Please design the shelf on top of a microscope's column. Datum: optical axis at x = y = 0, z from the table.

It lies on a cap at z 397, x ±50, y 100 to 236. The column's M6 threads begin at z 383, at (±27, 170) and (±21, 196); 5 mm dowels stand up at (±32, 184). A fluorescence illuminator with its head, 6 kg, centred at y 20, is carried on a spacer from y 80 to 232 by M6 screws at (±37.5, 125) and (±37.5, 225). Its barrel hangs over the optical axis at z 409.5 without resting, and a 34 mm pilot, 3.5 mm long, has to be centred there. From below, a light tube with an M28 x 1 thread, 8 mm long, screws in on the same axis.

Users like to bolt on extras at the table's pitch, M6 on 25 mm. It's an indoor lab; 150 a year.

The illuminator and the light tube must share an axis, so one 12 mm plate of 6061 aluminium holds both on the column. It lies in the 12.5 mm between cap and barrel, 0.5 mm clear of the barrel.

On the optical axis a 34.05 mm bore, 3.5 mm deep, centres the pilot, and the M28 x 1 thread runs through the 8.5 mm below it. Both are cut in one clamping.

The plate is 110 mm wide over the cap and narrows to 64 mm at the front, where it carries only the tube and the centring. The load bends it at the cap's front edge: 59 N x 80 mm = 4.7 N m. Less four M6 holes the section is 86 x 12² / 6 = 2,064 mm³, so the stress is at most 2.3 MPa.

The column's M6 x 30 screws are sunk 8 mm and get 12 mm of thread. The dowels slip in, so the shelf lifts off. There are twenty-six M6 threads on the 25 mm grid. Four hold the spacer, which covers most of the others, so extras go on from below, in the front row.

The part in CadQuery (millimetres):

```python
"""Shelf."""

import math
import cadquery as cq

PITCH = {2: 0.4, 2.5: 0.45, 3: 0.5, 4: 0.7, 5: 0.8, 6: 1.0, 8: 1.25}
CLEARANCE = {2: 2.4, 2.5: 2.9, 3: 3.4, 4: 4.5, 5: 5.5, 6: 6.6, 8: 9.0}
COUNTERBORE = {3: 6.0, 4: 7.5, 5: 9.5, 6: 11.0, 8: 14.0}
CARBIDE_POINT = 140
SLIP = 0.03
TABLE_GRID = 25
COLUMN_Y = 176
COLUMN_BOLTS, COLUMN_DOWELS = [(-27, -6), (27, -6), (-21, 20), (21, 20)], [(-32, 8), (32, 8)]
SHELF_Z = 397
SHELF_TOP = 409
SHELF_W, SHELF_NOSE_W, SHELF_Y = 110, 64, (-32, 91, 240)
SHELF_GRID = [(x * TABLE_GRID, y * TABLE_GRID) for x in (-1.5, -0.5, 0.5, 1.5) for y in range(3, 10) if abs(x) > 1 or y != 8]
PILOT_D, PILOT_SEAT = 34, 3.5  # centres the illuminator on the light tube
UPPER_TUBE_THREAD = (28, 1.0)


def mirrored(half):
    """A whole outline from its right half."""
    return half + [(-a, b) for a, b in reversed(half)]


def tap_cutter(x, z, d, depth):
    """A blind tapped hole along +X from x, with the core drilled on past the thread."""
    core = round((d - PITCH[d]) * 20) / 20
    end = x + depth + 2 * PITCH[d]
    tip = core / 2 / math.tan(math.radians(CARBIDE_POINT / 2))
    return (
        cq.Workplane("XY", origin=(0, 0, z))
        .polyline([(x, 0), (x, d / 2), (x + depth, d / 2), (x + depth, core / 2), (end, core / 2), (end + tip, 0)])
        .close()
        .revolve(360, (0, 0), (1, 0))
    )


SHELF_BOLT_SEAT = 401

front, knee, back = SHELF_Y
thick = SHELF_TOP - SHELF_Z
bore_d = PILOT_D + 0.05
dowel_d = 5 + SLIP

shelf = (
    cq.Workplane("XY", origin=(0, 0, SHELF_TOP))
    .polyline(mirrored([(SHELF_NOSE_W / 2, front), (SHELF_W / 2, knee), (SHELF_W / 2, back)]))
    .close()
    .extrude(-thick)
    .edges("|Z")
    .fillet(2)
)

# Pilot bore with a chamfered mouth, and the tube thread below it
shelf = (
    shelf.pushPoints([(0, 0)])
    .circle(bore_d / 2)
    .cutBlind(-PILOT_SEAT)
    .faces(">Z")
    .edges(cq.selectors.RadiusNthSelector(-1))
    .chamfer((PILOT_D + 0.8 - bore_d) / 2)
    .pushPoints([(0, 0)])
    .hole(UPPER_TUBE_THREAD[0])
)

# Column bolts and dowels, then the table grid
shelf = (
    shelf.pushPoints([(x, COLUMN_Y + y) for x, y in COLUMN_BOLTS])
    .cboreHole(CLEARANCE[6], COUNTERBORE[6], SHELF_TOP - SHELF_BOLT_SEAT)
    .pushPoints([(x, COLUMN_Y + y) for x, y in COLUMN_DOWELS])
    .cskHole(dowel_d, dowel_d + 0.6, 90)
    .pushPoints(SHELF_GRID)
    .hole(6)
)

result = shelf.cut(tap_cutter(-38.5, SHELF_Z + thick / 2, 4, 8))
```
